Heights here are from the board and y from the vertical turning axis of a small indoor robot arm, whose turning platform carries the micro servo that lifts the arm. A two-armed horn (7 mm hub, arms 15 mm to the tip centre, underside at 30.4 mm, 1.5 mm thick) turns and carries the platform, and a fixed greased ring of 25.4 to 27 mm radius, top at 27.6 mm, catches its 0.063 N m tilt. The lifting servo comes down from above already in the arm's fork: shaft along y at 56 mm height, case from y = -11.8 to 11.2 and down to 39.3 mm, 11.8 mm tower to y = 15.2, a 5.6 mm round boss beside it to y = 14.2, centred at 50 mm height, lower ear's outer face at y = 6.9 with its hole at 36.7 mm; the fork swings outside y = -16.6 and 15.8 and pivots on an M2 screw's sleeve at the negative side, stall is 0.137 N m, and 300 are needed yearly.

The platform has to run smoothly on the ring and hold the servo between two uprights. I print it in PLA, disc down, so the running face comes off the bed.

The disc is 60 mm across and 4.4 mm thick. The horn's arms key into a pocket in its top, and a bore drilled 6.9 mm grips the 7 mm hub.

The cheek at negative y rises to 61 mm and takes a heat-set M2 insert at 56 mm for the pivot. The other stops at 52 mm and is scooped out, so the servo's tower can come down past it. Both are 19.5 mm wide. At stall the 4 mm one alone would see 137 / (4 × 19.5² / 6) = 0.5 MPa, low enough to act across the layers.

A block behind the short cheek takes the lower ear's screw, and a 9.5 mm window in the tall cheek lets the driver reach it. Two 5 mm holes pass through the disc.

The model, in CadQuery:

```python
"""Turntable."""

import math
import cadquery as cq

SERVO_NEAR, SERVO_FAR = 5.9, -16.7  # ends of the case
SERVO_MID = (SERVO_NEAR + SERVO_FAR) / 2
SERVO_TOP = 23
EAR_TOP = 18.7
EAR_PITCH = 27.8
FAR_EAR = SERVO_MID - EAR_PITCH / 2
TOWER_D, TOWER_TOP = 11.8, 27
BUMP_D, BUMP_X, BUMP_TOP = 5.6, -6, 26
HUB_D = 7
HORN_UNDER = 30.2
HORN_LENGTH, HORN_TIP_D = 15, 4
RUN = 0.3  # between faces that move
SEAT = 0.15  # a side, round a servo
KEY_FIT = 0.1  # a side, round a horn's arm; pockets print 0.1 to 0.2 narrower, so these push home
TIGHT = 0.1  # the bore that grips the horn's hub is drilled so much under it
LEAD_IN = 0.3
BED_CHAMFER = 0.2
PILOT_D = 1.7
PILOT_DEPTH = 6.5
POCKET_SPARE = 0.6  # a horn's pocket runs on past its tip
LINK_FACE = TOWER_TOP + 0.6  # a driven link's face toward its servo
LINK_THICK = 4.4  # a driven link, at its horn
INSERT_D = 3
BASE_D, BASE_HEIGHT = 60, 27.2
RIM_GAP = 0.6
DISC_UNDER = BASE_HEIGHT + RIM_GAP
DISC_TOP = DISC_UNDER + LINK_THICK
DISC_HOLE_D, DISC_HOLE_X, DISC_EDGE = 5, 22.5, 0.5
SHOULDER_Z = 56
CHEEK_WIDTH, HORN_CHEEK_THICK, IDLER_CHEEK_THICK = 19.5, 4, 4.2
TALL_CHEEK_ABOVE, TALL_CHEEK_CORNER = 5, 7
SHORT_CHEEK_BELOW, SHORT_CHEEK_CORNER = 4, 4
WINDOW_D, WINDOW_Z = 9.5, 39
FORK_HALF = 20.2
HORN_LEG_IN = FORK_HALF - LINK_THICK
SERVO_Y = HORN_LEG_IN - LINK_FACE
IDLER_CHEEK_IN = SERVO_Y - RUN
IDLER_CHEEK_OUT = IDLER_CHEEK_IN - IDLER_CHEEK_THICK
HORN_CHEEK_OUT = HORN_LEG_IN - RUN
HORN_CHEEK_IN = HORN_CHEEK_OUT - HORN_CHEEK_THICK
BLOCK_Y = SERVO_Y + EAR_TOP
SHOULDER_SERVO = cq.Plane(origin=(0, SERVO_Y, SHOULDER_Z), xDir=(0, 0, 1), normal=(0, 1, 0))


def polar(radius, angle):
    return radius * math.cos(math.radians(angle)), radius * math.sin(math.radians(angle))


def side(y):
    """A workplane for a link's side view; it extrudes toward -y."""
    return cq.Workplane("XZ", origin=(0, y, 0))


def slab(y, z0, z1, thick):
    """A plate as wide as a cheek, from height to height."""
    return side(y).center(0, (z0 + z1) / 2).rect(CHEEK_WIDTH, z1 - z0).extrude(thick)


def screw_hole(part, y, z, d=PILOT_D, depth=PILOT_DEPTH):
    """A hole with a lead-in, toward +y from a place on the part."""
    return part.copyWorkplane(side(y)).pushPoints([(0, z)]).cskHole(d, d + 2 * LEAD_IN, 90, depth)


def horn_outline(z, grow=0, spare=0):
    """A two-armed horn's outline, at a height."""
    hub, tip = HUB_D / 2 + grow, HORN_TIP_D / 2 + grow
    tangent = math.degrees(math.acos((hub - tip) / HORN_LENGTH))
    length, tip = HORN_LENGTH + spare, tip - spare * (hub - tip) / HORN_LENGTH
    a, b = polar(hub, tangent), polar(tip, tangent)
    return (
        cq.Workplane("XY", origin=(0, 0, z))
        .moveTo(a[0], -a[1])
        .lineTo(length + b[0], -b[1])
        .threePointArc((length + tip, 0), (length + b[0], b[1]))
        .lineTo(a[0], a[1])
        .threePointArc((0, hub), (-a[0], a[1]))
        .lineTo(-length - b[0], b[1])
        .threePointArc((-length - tip, 0), (-length - b[0], -b[1]))
        .lineTo(-a[0], -a[1])
        .threePointArc((0, -hub), (a[0], -a[1]))
        .close()
    )


def tower_seat():
    """The room for an SG90's gear tower in a horn-side cheek."""
    top = cq.Workplane(SHOULDER_SERVO).workplane(offset=SERVO_TOP)
    tower = top.circle(TOWER_D / 2 + RUN).extrude(LINK_FACE - SERVO_TOP - RUN / 2)
    bump_d = BUMP_D + 2 * SEAT
    bump = (
        cq.Workplane(SHOULDER_SERVO)
        .workplane(offset=SERVO_TOP)
        .center(BUMP_X / 2, 0)
        .slot2D(abs(BUMP_X) + bump_d, bump_d)
        .extrude(BUMP_TOP + SEAT - SERVO_TOP)
    )
    return tower.union(bump)


disc = (
    cq.Workplane("XY", origin=(0, 0, DISC_UNDER))
    .circle(BASE_D / 2)
    .extrude(LINK_THICK)
    .faces("<Z").edges().chamfer(BED_CHAMFER)
    .faces(">Z").edges().fillet(DISC_EDGE)
    .faces(">Z").workplane(origin=(0, 0, DISC_TOP))
    .hole(HUB_D - TIGHT)
    .pushPoints([(-DISC_HOLE_X, 0), (DISC_HOLE_X, 0)])
    .hole(DISC_HOLE_D)
)

# The horn's arm keys the link and bears on the pocket's floor
pocket_floor = DISC_UNDER + HORN_UNDER - LINK_FACE
disc = disc.cut(horn_outline(pocket_floor, KEY_FIT, POCKET_SPARE).extrude(DISC_TOP - pocket_floor))
disc = disc.cut(horn_outline(DISC_TOP - LEAD_IN, KEY_FIT, POCKET_SPARE).extrude(LEAD_IN, taper=-45))

# Idler cheek; the driver reaches the servo's ear screw through its window
idler_cheek = (
    slab(IDLER_CHEEK_IN, DISC_TOP, SHOULDER_Z + TALL_CHEEK_ABOVE, IDLER_CHEEK_THICK)
    .edges("|Y and >Z")
    .fillet(TALL_CHEEK_CORNER)
    .copyWorkplane(side(IDLER_CHEEK_IN))
    .pushPoints([(0, WINDOW_Z)])
    .circle(WINDOW_D / 2)
    .cutThruAll()
)
idler_cheek = screw_hole(idler_cheek, IDLER_CHEEK_OUT, SHOULDER_Z, INSERT_D, IDLER_CHEEK_THICK + RUN)

# Horn-side cheek, and the block for the SG90's lower ear
horn_cheek = (
    slab(HORN_CHEEK_OUT, DISC_TOP, SHOULDER_Z - SHORT_CHEEK_BELOW, HORN_CHEEK_THICK)
    .edges("|Y and >Z")
    .fillet(SHORT_CHEEK_CORNER)
)
block = (
    slab(HORN_CHEEK_IN, DISC_TOP, SHOULDER_Z + SERVO_FAR - SEAT, HORN_CHEEK_IN - BLOCK_Y)
    .edges(">Z and <Y")
    .chamfer(LEAD_IN)
)
horn_cheek = horn_cheek.union(block).cut(tower_seat())
horn_cheek = screw_hole(horn_cheek, BLOCK_Y, SHOULDER_Z + FAR_EAR)

result = disc.union(idler_cheek).union(horn_cheek)
```
